Needed: a replaceable finger for the parallel gripper of a small bench robot, which picks parts 8 to 18 mm wide from trays.

Datum: the nose's front face, z = 0 outwards; x = 0 at the finger's middle, with the part on the −x side.

- It must reach at least 45 mm beyond the nose.
- Jaw upright: x = ±4, y = −5 to 2, top at z = 16. M2 threads enter it from +y at z = 4 and 13.
- The nose's window is 11 mm high, y = ±5.5. The finger's middle travels from 7 to 14.5 mm off the nose's axis, and the window spans 2.5 to 19 mm.
- Behind the window, the fixed parts end at z = −4.4.
- Grip 43 N, peak 64 N, and a knock of 50 N along y, all at z = 44.5.
- Parts may be oily; people reach in beside it.
- 50 a year.

The window and the travel allow a bar 8 mm thick with 0.5 mm to spare at each end; I make it 10 mm high. It reaches 52.5 mm beyond the nose.

At the root a half lap leaves a 3 mm tongue, which lies on the upright and brings the finger flush with its far side. Two countersunk M2 screws hold it, so it can be changed from outside. Their cones centre the tongue.

This tongue is the weak section. A 50 N knock that pulls it off the upright gives about 1.6 N m at the upper screw, and some 250 MPa in what the countersink leaves. That is about half the yield of 7075-T6 and the reason for this alloy.

It is milled from bar. Eight notches, 0.8 mm deep at a 2 mm pitch, give oily parts some hold. The outer corner of the tip has a 3 mm radius and the long edges are chamfered by 0.5 mm, for hands and tray walls.

The model, in CadQuery:

```python
"""Left finger. Here z = 0 lies 62 mm behind the nose's front face."""

import cadquery as cq

FINGER_THICK, FINGER_HEIGHT, FINGER_ROOT, FINGER_TIP, FINGER_ROUND, FINGER_EDGE = 8, 10, 60, 114.5, 3, 0.5
TONGUE, TANG_END, FINGER_SCREW_Z = 3, 78, (66, 75)
SERRATIONS, SERRATION_PITCH, SERRATION_DEPTH, SERRATION_FROM = 8, 2, 0.8, 99
CLEAR = {1.6: 1.8, 2: 2.4, 2.5: 2.9, 3: 3.4, 4: 4.5, 5: 5.5}
SUNK_CONE = {2: 4.4, 2.5: 5.5, 4: 8.4}  # across the cone, carried on to the head's top; the head is 1.2, 1.5 and 2.2 high
HEAD_SINK = 0.15  # the screw heads' tops lie this far below the surface

TANG_TOP = FINGER_HEIGHT / 2 - TONGUE

finger = (
    cq.Workplane("XY", origin=(0, 0, FINGER_ROOT))
    .box(FINGER_THICK, FINGER_HEIGHT, FINGER_TIP - FINGER_ROOT, centered=(True, True, False))
    .edges(">X and >Z")
    .fillet(FINGER_ROUND)
    .faces("<Y or >Y")
    .edges()
    .chamfer(FINGER_EDGE)
)

# half lap for the jaw's tang
lap = (
    cq.Workplane("XY", origin=(0, TANG_TOP - FINGER_HEIGHT, 0))
    .box(FINGER_THICK, FINGER_HEIGHT, TANG_END, centered=(True, False, False))
)

serrations = (
    cq.Workplane("XZ")
    .pushPoints([(-FINGER_THICK / 2, SERRATION_FROM + k * SERRATION_PITCH) for k in range(SERRATIONS)])
    .polygon(4, 2 * SERRATION_DEPTH)
    .extrude(FINGER_HEIGHT, both=True)
)

result = (
    finger.cut(lap)
    .cut(serrations)
    .copyWorkplane(cq.Workplane("ZX", origin=(0, FINGER_HEIGHT / 2, 0)))
    .pushPoints([(z, 0) for z in FINGER_SCREW_Z])
    .cskHole(CLEAR[2], SUNK_CONE[2] + 2 * HEAD_SINK, 90)
)
```
